Server drive trays stack one above another, and this part earths each tray to the chassis wall or tray above and gives the tray below a surface to touch. It is clamped between the flat back of a plastic front, 16.6 mm high, and a steel plate, round two 2.2 mm screws 24 mm each side of centre at mid-height and two 1.6 mm pegs 4.4 mm below them, and must leave an air passage 41 × 11 mm open. From that back face and mid-height, the surface above lies at 9.8 to 10.5 mm, the front's top has six windows 5.8 mm wide at 10.2 mm pitch, 7.2 to 10.8 mm ahead, a hollow 0.8 mm deep that joins them, 6.9 to 8.5 mm ahead, and a stop rib 1.15 mm high, 4.8 to 6 mm ahead, and its underside has a seat 0.2 mm deep, 56.6 mm wide and 8.3 mm long, chamfered 0.4 mm at the back edge; contacts may be 15 mm apart at most, over 500 swaps, and 200,000 parts are needed a year.

The surface above can vary by 0.7 mm, so the contacts must be springs. I stamp them in a progressive die from 301 spring steel 0.1 mm thick, which needs no plating. Bends have a 0.4 mm inside radius, four times the thickness.

Five roof-shaped fingers at 10.2 mm pitch have their ridge 10.8 mm above mid-height, so they are pressed 0.3 to 1 mm. Each bends from its heel, 6.1 mm from the ridge. The stress is about 1.5 × 190,000 × 0.1 × 1/6.1² = 770 MPa, which hard-rolled strip can carry.

The six tips dip into the windows, where a passing tray can't catch them. Slits 0.6 mm wide part neighbouring fingers across the ridge; they stay joined at the tips.

The back leg has holes for screws and pegs and a cut-out for the air. Below, the strip wraps forward by 8 mm as a land 56 mm wide, recessed 0.1 mm from the plastic's surface. Bent square, the land would have nothing to hold it in its seat: a bend just 1° open would drop its edge by 0.14 mm, proud of the plastic. So the die closes this bend 3° past square, and the land springs into the seat. There it bows down by 0.08 mm at most, which stays within the recess. Free, its edge stands 0.42 mm higher than in the seat, just past the 0.4 mm chamfer, so the land is held down by about 0.3 mm while the strip is slid on.

CAD program (CadQuery, mm):

```python
"""Finger strip. Five roof-shaped earthing fingers, whose six tips dip into the bezel's windows, on a strip that clips round its back."""

import math
import cadquery as cq

HALF = 8.3  # half the height of the bezel, the plastic front
SHEET_R = 0.4
AIR_W, AIR_WEB, AIR_COLUMNS = 5, 1, 7  # the steel plate has two rows of square air holes; the strip's one window spans them all
AIR_PITCH = AIR_W + AIR_WEB
AIR_X, AIR_Z = (AIR_COLUMNS * AIR_PITCH - AIR_WEB) / 2, AIR_W + AIR_WEB / 2
SCREW_X, SCREW_HOLE = 24, 2.5
PEG_Z, PEG_D, HOLE_PLAY = -4.4, 1.6, 0.1  # the bezel's pegs locate strip and steel plate
STRIP_T, STRIP_R = 0.1, 0.4
FINGERS, FINGER_PITCH = 5, 10.2
STRIP_X, TIP_W, SLIT_W = 28, 5.2, 0.6
HEEL, RIDGE, TIP = (STRIP_T / 2, HALF + 0.25), (-5.6, HALF + 2.5), (-9.6, HALF - 0.2)  # middle line of a finger, y and z, as it stands free; in the bay its neighbour presses it down by 0.3 to 1
SLIT_BACK, SLIT_FRONT, TIP_ROOT = 2.7, 3.2, 2.2  # along the slopes, from the ridge
LAND_Y = -8
LAND_FREE = 3  # degrees past square: the land is drawn as it stands free, and springs into its seat under the bezel
LAND_SEAT = 0.2
LAND_Z = LAND_SEAT - HALF - STRIP_T / 2
LAND_EDGE_Z = LAND_Z + (HEEL[0] - LAND_Y) * math.tan(math.radians(LAND_FREE))
TIP_XS = [(i - FINGERS / 2) * FINGER_PITCH for i in range(FINGERS + 1)]
FACE = -13.2


def beside(points, d):
    """The corners, in the YZ plane, of a line that runs at distance d to the left of a bent one."""
    lefts = [cq.Vector(0, p[1] - q[1], q[0] - p[0]).normalized() for p, q in zip(points, points[1:])]
    return [
        cq.Vector(0, *p) + (a + b) * (d / (1 + a.dot(b)))
        for p, a, b in zip(points, lefts[:1] + lefts, lefts + lefts[-1:])
    ]


def bent(points, t, r):
    """The section of a sheet of thickness t, bent to the left along a middle line with inside radius r."""
    inner, outer = beside(points, t / 2), beside(points, -t / 2)
    return cq.Wire.assembleEdges(
        [
            *cq.Wire.makePolygon(inner).fillet(r).Edges(),
            cq.Edge.makeLine(inner[-1], outer[-1]),
            *cq.Wire.makePolygon(outer).fillet(r + t).Edges(),
            cq.Edge.makeLine(outer[0], inner[0]),
        ]
    )


def fixing_holes():
    """The holes of the strip for the two screws and the two pegs."""
    screws = cq.Workplane("XZ").rarray(2 * SCREW_X, 1, 2, 1).circle(SCREW_HOLE / 2).extrude(-STRIP_T)
    pegs = (
        cq.Workplane("XZ")
        .center(0, PEG_Z)
        .rarray(2 * SCREW_X, 1, 2, 1)
        .circle((PEG_D + HOLE_PLAY) / 2)
        .extrude(-STRIP_T)
    )
    return screws.union(pegs)


def from_ridge(end, distance):
    """The y of the point on a finger's slope that lies so far from the ridge."""
    return RIDGE[0] + (end[0] - RIDGE[0]) * distance / math.dist(end, RIDGE)


section = bent([(LAND_Y, LAND_EDGE_Z), (HEEL[0], LAND_Z), HEEL, RIDGE, TIP], STRIP_T, STRIP_R)
strip = cq.Workplane("YZ").add(section).toPending().extrude(STRIP_X, both=True)

window = (
    cq.Workplane("XZ")
    .rect(2 * AIR_X, 2 * AIR_Z)
    .extrude(-STRIP_T)
    .edges("|Y")
    .fillet(SHEET_R)
)
strip = strip.cut(fixing_holes()).cut(window)

gaps = (
    cq.Workplane("XY")
    .center(0, from_ridge(TIP, TIP_ROOT) + FACE / 2)
    .rarray(FINGER_PITCH, 1, FINGERS, 1)
    .rect(FINGER_PITCH - TIP_W, -FACE)
    .extrude(2 * HALF)
)
back, front = from_ridge(HEEL, SLIT_BACK), from_ridge(TIP, SLIT_FRONT)
slits = (
    cq.Workplane("XY")
    .pushPoints([(x, (back + front) / 2) for x in TIP_XS[1:-1]])
    .slot2D(back - front, SLIT_W, 90)
    .extrude(2 * HALF)
)

result = strip.cut(gaps).cut(slits)
```
